Where two aluminium bars of a lifting fork meet at a right angle, corner pieces above and below must keep them square. Both bars are 40 mm wide and 80 mm high (the prongs with a packer below), and their centre lines cross at the datum. One has an M6 thread at the crossing and at 32, 62, 92 and 122 mm from it; the other takes M6 bolts, right through, at the same four distances. When a tray rests on one side of the fork only, its weight pulls or pushes each piece at the worst corner with up to 10 kN, level and along the through-bolted bar. The fork slides close under trays, so height matters, and so does weight. There are six corners on a fork and 400 forks a year, hence 4,800 pieces.

The load lies in the plane of the piece, so a flat plate does the work and a bent or cast bracket would only add height. At 4,800 a year the laser cuts it from 4 mm sheet with all its holes and no press tool. I choose 6061-T6 for its weight.

The two legs are 145 mm long from the crossing, and a straight edge joins their ends, so the corner is braced as a triangle. The outer edges lie 20 mm from the centre lines, flush with the bars, and leave nothing to catch on a tray.

Nine 6.6 mm holes take the M6 screws, one at the crossing and four along each leg. The four bolts of a leg share 10 kN at 2.5 kN each. At a leg's last hole the plate is 55 mm wide, and (55 - 6.6) · 4 = 194 mm² would see 52 MPa even under the whole force. The plate is symmetrical and fits either way up.

The model, in build123d:

```python
"""Gusset."""

import math
from build123d import *

O = (0, 0)


def polar(radius, angle, centre=O):
    return centre[0] + radius * math.cos(math.radians(angle)), centre[1] + radius * math.sin(math.radians(angle))


PROFILE = 40
GUSSET_T, GUSSET_ROW, GUSSET_L = 4, (32, 62, 92, 122), 145
CLEAR = {3: 3.4, 4: 4.5, 5: 5.5, 6: 6.6, 8: 9, 10: 11, 12: 13.5, 16: 17.5, 24: 26}


def point(axis, spot, level):
    u, v = spot
    return Vector({"X": (level, u, v), "Y": (u, level, v), "Z": (u, v, level)}[axis])


def across(axis, level):
    return {"X": Plane.YZ.offset(level), "Y": Plane.XZ.offset(-level), "Z": Plane.XY.offset(level)}[axis]


def seat(axis, spot=O, level=0, way=1, turn=0):
    """A place whose z runs along the axis (way -1: against it), and whose x is turned by that angle."""
    return Plane(point(axis, spot, level), point(axis, polar(1, turn), 0), point(axis, O, math.copysign(1, way))).location


def outline(corners):
    """A polygon with sharp, rounded or chamfered corners."""
    ends = []
    for before, corner, after in zip([corners[-1], *corners], corners, [*corners[1:], corners[0]]):
        p, size = Vector(corner[:2]), corner[2] if len(corner) > 2 else 0
        a, b = (Vector(before[:2]) - p).normalized(), (Vector(after[:2]) - p).normalized()
        half = math.radians(a.get_angle(b)) / 2
        back = size / math.tan(half) if size > 0 else -size
        ends.append((p + a * back, p + (a + b).normalized() * (size / math.sin(half) - size) if size > 0 else None, p + b * back))
    with BuildSketch() as sketch:
        with BuildLine():
            for (start, middle, end), following in zip(ends, [*ends[1:], ends[0]]):
                if middle is not None:
                    ThreePointArc(start, middle, end)
                elif start != end:
                    Line(start, end)
                if end != following[0]:
                    Line(end, following[0])
        make_face()
    return sketch.sketch


def pad(sketch, axis, start, end, draft=0, edge=0, mode=Mode.ADD):
    """Extrudes a sketch from level to level, with draft, and rounds the far edge."""
    way = point(axis, O, math.copysign(1, end - start))
    face = (across(axis, start) * sketch).face()
    with BuildPart() as tool:
        extrude(face if face.normal_at().dot(way) > 0 else -face, amount=abs(end - start), taper=draft)
        if edge:
            fillet(tool.faces().sort_by(Axis((0, 0, 0), way))[-1].edges(), edge)
    add(tool.part, mode=mode)


def holes(axis, spots, d, start, end):
    with Locations(*[seat(axis, spot, min(start, end)) for spot in spots]):
        Cylinder(d / 2, abs(end - start), align=(Align.CENTER, Align.CENTER, Align.MIN), mode=Mode.SUBTRACT)


GUSSET_LEGS = [[(u, 0) for u in (0, *GUSSET_ROW)], [(0, v) for v in GUSSET_ROW]]

w = PROFILE / 2
with BuildPart() as gusset:
    pad(outline([(-w, -w, 2), (GUSSET_L, -w, 2), (GUSSET_L, 12, 2), (12, GUSSET_L, 2), (-w, GUSSET_L, 2)]), "Z", 0, GUSSET_T)
    holes("Z", GUSSET_LEGS[0] + GUSSET_LEGS[1], CLEAR[6], 0, GUSSET_T)

result = gusset.part
```
